This swinging gear case carries a cleaning robot's left drive wheel, its motor and three spur stages, in floor dust. Positions are (rearward, up) from the raised wheel's axis, depths from the motor's face. It swings 24° on a 3 mm pin at (-58, -11), between cheeks 18 mm apart that also take its 2 mm cover. The motor, with a 6.4 mm nose and two M2.5 threads 17 mm apart, is at (-51.6, 15.8). Gear pins of 2 mm stand at (-38.3, 11.7) and (-23, 7). The axle's tail bush, 8 mm outside, lies at depth 4 to 10, and the output gear is 39.4 mm across. Three 2.2 mm screws, put in from the motor's side, hold the cover at (-42, -12), (-30, 24.5) and (20.5, 13); its pillars for them reach in to depth 10. A spring pulls 9.5 N rearward at (-56, 34), depth 8.6. Travel ends under a roof 24 mm above the axis, and against a face at (-65.2, -19). Peak wheel torque is 0.7 N m. We need 100,000 a year.

Gear centres, pivot and motor seat must keep their places relative to each other, so one moulding holds them all. It is an ABS tray, 15.6 mm deep with 1.8 mm walls, open toward the cover, and every boss and bore lies along the draw. Round the output gear it leaves about 1 mm.

The floor thickens to 2.3 mm under the motor's screws. The first gear pin has only 1.5 mm of hold in the floor, so the cover must carry its far end. The pivot runs through a 7 mm boss of full depth. Its bore is 3.15 mm at the motor's side and widens with the draft, and the cover guides the pin's other end.

The spring's eye sits on a 4.2 mm peg. Its root, 5.6 mm from the pull, sees 9.5 × 5.6 / 7.3 = 7 MPa. A pad above the axle and a rounded toe 9 mm below the pivot are the two stops.

The model, in CadQuery:

```python
"""Left wheel arm."""

import math
import cadquery as cq

DRAFT = 0.6
TIGHT = 0.04
PIN_TIGHT = 0.03
SMALL_CLEAR = 2.4
CORNER = 1
WHEEL_R = 34
CASE_DEPTH = 15.6
CASE_WALL = 1.8
PIVOT = (-58, -11)
TOE = 9
TOE_R = 3.5
TRAIN_ANGLE = 163
FINE = 0.5
COARSE = 0.8
PINION_N, CLUSTER_N, SECOND_N, WHEEL_GEAR_N = 12, 44, 52, 48
FIRST_SPAN, SECOND_SPAN, THIRD_SPAN = FINE * (PINION_N + CLUSTER_N) / 2, FINE * (PINION_N + SECOND_N) / 2, COARSE * (PINION_N + WHEEL_GEAR_N) / 2
LAYERS = (2.5, 6.2, 10.3)  # where the three stages begin
GEAR_PIN = 2
PIVOT_PIN = 3
TAIL_AXLE = 5
BUSH_L = 6
ARM_SCREWS = [(-42, -12), (-30, 24.5), (20.5, 13)]
HOOK = (-56, 34)
ROOF_Z = 58
HOOK_D = 4.2
MOTOR_SCREW_SPAN = 17
MOTOR_NOSE = 6.4
MOTOR_SEAT = 2.3
PIN_FLOOR = 0.9


def polar(r, angle, at=(0, 0)):
    return at[0] + r * math.cos(math.radians(angle)), at[1] + r * math.sin(math.radians(angle))


def drawn_in(z0, z1):
    """How far the draft draws a side in between two heights."""
    return abs(z1 - z0) * math.tan(math.radians(DRAFT))


def wrap(circles, z):
    """The outline of a band drawn round circles (centre, radius), taken anticlockwise."""
    pairs = list(zip(circles, [*circles[1:], circles[0]]))
    ways = [math.degrees(math.atan2(b[1] - a[1], b[0] - a[0]) - math.acos((ra - rb) / math.dist(a, b))) for (a, ra), (b, rb) in pairs]
    outline = cq.Workplane("XY", origin=(0, 0, z)).moveTo(*polar(circles[0][1], ways[-1], circles[0][0]))
    for k, ((a, ra), (b, rb)) in enumerate(pairs):
        middle = ways[k - 1] + (ways[k] - ways[k - 1]) % 360 / 2
        outline = outline.threePointArc(polar(ra, middle, a), polar(ra, ways[k], a)).lineTo(*polar(rb, ways[k], b))
    return outline.close().val()


def band(circles, z0, z1):
    """A solid band round circles, true to size at z0, drawn in by the draft on its way to z1."""
    sections = [wrap([(at, r - drawn_in(z0, z)) for at, r in circles], z) for z in sorted((z0, z1))]
    return cq.Workplane(obj=cq.Solid.makeLoft(sections, True))


def cones(d, points, z0, z1):
    """Drafted discs, true to size at z0."""
    return cq.Workplane("XY").newObject([
        cq.Solid.makeCone(d / 2, d / 2 - drawn_in(z0, z1), abs(z1 - z0), cq.Vector(x, y, z0), cq.Vector(0, 0, z1 - z0))
        for x, y in points
    ])


def cylinders(d, points, z0, z1):
    return cq.Workplane("XY", origin=(0, 0, z0)).pushPoints(points).circle(d / 2).extrude(z1 - z0)


def seat(d, points, mouth, end, tight=2 * TIGHT):
    """A moulded seat for a part of diameter d: its draft is the lead-in, and it is tight at its end."""
    return cones(d - tight + 2 * drawn_in(mouth, end), points, mouth, end)


def post(d, z0, z1):
    """A round post, blended into the floor at z0 that it stands on."""
    r, sunk = d / 2, z0 - 0.5
    blend = CORNER * math.tan(math.radians(45 - DRAFT / 2))
    lean = math.radians(DRAFT)
    return (
        cq.Workplane("XZ")
        .moveTo(0, sunk)
        .lineTo(r + CORNER, sunk)
        .lineTo(r + CORNER, z0)
        .lineTo(r + blend, z0)
        .tangentArcPoint((r - blend * math.sin(lean), z0 + blend * math.cos(lean)), relative=False)
        .lineTo(r - drawn_in(z0, z1), z1)
        .lineTo(0, z1)
        .close()
        .revolve(360, (0, 0, 0), (0, 1, 0))
    )


WHEEL_AXES = [polar(r, TRAIN_ANGLE) for r in (THIRD_SPAN + SECOND_SPAN + FIRST_SPAN, THIRD_SPAN + SECOND_SPAN, THIRD_SPAN)]  # motor, cluster, second gear


def motor_screws(at, way, span=MOTOR_SCREW_SPAN):
    return [polar(span / 2, way + side, at) for side in (-90, 90)]


def arm_outline(inset=0):
    toe = (PIVOT[0], PIVOT[1] - TOE)
    return [((0, 0), 22.6 - inset), (ARM_SCREWS[2], 3.9 - inset), ((0, 0.01), 22.6 - inset), (ARM_SCREWS[1], 4.1 - inset), (WHEEL_AXES[0], 15 - inset), (toe, TOE_R - inset)]


def make_left_wheel_arm():
    """The gear case, which is also the swing arm."""
    motor, first, second = WHEEL_AXES
    roof_stop = (
        cq.Workplane("XY")
        .center(0, (20 + ROOF_Z - WHEEL_R) / 2)
        .rect(6, ROOF_Z - WHEEL_R - 20)
        .extrude(3, taper=DRAFT)
    )  # meets the housing's roof
    cavity = band(arm_outline(CASE_WALL), CASE_DEPTH + 0.01, CASE_WALL).faces("<Z").edges().fillet(CASE_WALL / 2)
    return (
        band(arm_outline(), 0, CASE_DEPTH)
        .union(roof_stop)
        .union(band([(HOOK, HOOK_D / 2 + 0.8), ((HOOK[0] + 1, HOOK[1] - 6), 5)], 0, 3))
        .union(cones(HOOK_D, [HOOK], 3, 13))  # for the spring's eye
        .cut(cavity)
        .union(cones(7.4, ARM_SCREWS, CASE_WALL, 10))
        .union(cones(7, [PIVOT], CASE_WALL, CASE_DEPTH))
        .union(cylinders(MOTOR_SCREW_SPAN + 5.4, [motor], CASE_WALL, MOTOR_SEAT))
        .union(cylinders(4.4, [first], CASE_WALL, LAYERS[0] - 0.1))
        .union(cones(5, [second], CASE_WALL, LAYERS[1] - 0.1))
        .union(post(TAIL_AXLE + 6.4, CASE_WALL, LAYERS[2] - 0.3))
        .cut(cones(4.8, ARM_SCREWS, 0, 8))
        .cut(cylinders(SMALL_CLEAR, ARM_SCREWS, 8, 10))
        .cut(seat(TAIL_AXLE + 3, [(0, 0)], LAYERS[2], LAYERS[2] - 0.3 - BUSH_L))
        .cut(cones(TAIL_AXLE + 1, [(0, 0)], LAYERS[2], CASE_WALL))
        .cut(cylinders(GEAR_PIN - PIN_TIGHT, [first, second], PIN_FLOOR, LAYERS[1]))
        .cut(seat(PIVOT_PIN, [PIVOT], CASE_DEPTH, 0, -0.15))
        .cut(cylinders(MOTOR_NOSE + 0.1, [motor], 0, MOTOR_SEAT))
        .cut(cylinders(2.8, motor_screws(motor, TRAIN_ANGLE), 0, MOTOR_SEAT))
    )


result = make_left_wheel_arm()
```
